- One of two side arms of a hand lever that draws a sprung knob outward to free a robot's wheel. Datum: the pivot axis; sizes in mm.
- Pivot: a 5 mm shoulder screw, with 6 mm between the block's end and the screw's head.
- The knob's flange has its rear face 7.6 inboard of the pivot, 56 below it. It must be drawn out 7, against 20 N shared by both arms.
- A guard wall, 6.35 to 8.6 inboard, has a slot 9 wide from 42 below to 24 above the pivot. The slot runs into the knob's opening, which is 98 wide, rounded at the top about the knob's axis and open at the wall's foot; the nose swings out through it.
- The wheel's web is 35.6 inboard.
- At rest the handle, a flat plate, leans out 10 degrees; its inner face passes 6.85 from the pivot. Pushing it upright works the lever.
- 48 a year.

Ten degrees of swing has to give 7 mm of draw. The nose bears 54 mm below the pivot and moves 9.7 mm: 2.7 mm closes the gap at rest, and 7 mm draws the knob. It is rounded to 12 mm so that it rolls on the flange as the angle changes.

The arm is cranked. It hooks inboard through the guard's slot, then runs down behind the flange. The neck is about 13 mm wide, and its 0.5 N m makes only 4 MPa, so reach and clearance set the shape. Laser-cut steel of 4.76 mm fits under the screw's head with room to turn, and welds to the handle along a 21 mm edge cut at the 10 degree lean. The 5.1 mm pivot hole is drilled, for a rounder bore than the laser leaves.

The model, in CadQuery:

```python
"""Release cheek. About the pivot, x outward. Its nose lies in the wheel's dish, behind the knob's flange."""

import math

import cadquery as cq

SHEET = 2.28
PLATE = 4.76
WHEEL_R = 100
WHEEL_W = 50
WHEEL_X = 190
HUB_OUT = 67
PULL = 9
KNOB_FLANGE = 3
WHEEL_GUARD_X = WHEEL_X + WHEEL_W + 4
LEVER_BLOCK = (12.7, 66, 50.8)
LEVER_HOLE = 5.1
LEVER_SWING = 10
NOSE_GAP = 2.5
LEVER_X, LEVER_Z = WHEEL_GUARD_X + SHEET + LEVER_BLOCK[0] / 2, 156
MAGNET_PROUD = 0.5
HANDLE_FOOT = 17
HANDLE_TOP = 47
HANDLE_IN = LEVER_BLOCK[0] / 2 + MAGNET_PROUD


def on_handle(v):
    """The (x, z) of a point v up the handle's inner face, with the lever swung."""
    swing = math.radians(LEVER_SWING)
    return (
        HANDLE_IN * math.cos(swing) + v * math.sin(swing),
        v * math.cos(swing) - HANDLE_IN * math.sin(swing),
    )


KNOB_OUT = HUB_OUT - PULL

axle, nose = WHEEL_R - LEVER_Z, WHEEL_X + KNOB_OUT - KNOB_FLANGE - NOSE_GAP - LEVER_X
low, high = (on_handle(v) for v in (HANDLE_FOOT + 1, HANDLE_TOP - 8))

# (u, v) or (u, v, radius) corners
corners = [
    (-15, axle - 11, 3),
    (nose, axle, 12),
    (-13, -23, 4),
    (8, -7, 6),
    low,
    high,
    (6, high[1], 3),
    (-8, 4, 8),
    (-25, -17, 8),
    (-22, axle - 11, 3),
]

cheek = (
    cq.Workplane("XY")
    .polyline([c[:2] for c in corners])
    .close()
    .moveTo(0, 0)
    .circle(LEVER_HOLE / 2)
    .extrude(PLATE / 2, both=True)
)
for u, v, radius in (c for c in corners if len(c) > 2):
    cheek = cheek.edges("|Z").edges(cq.selectors.NearestToPointSelector((u, v, 0))).fillet(radius)

result = cheek
```
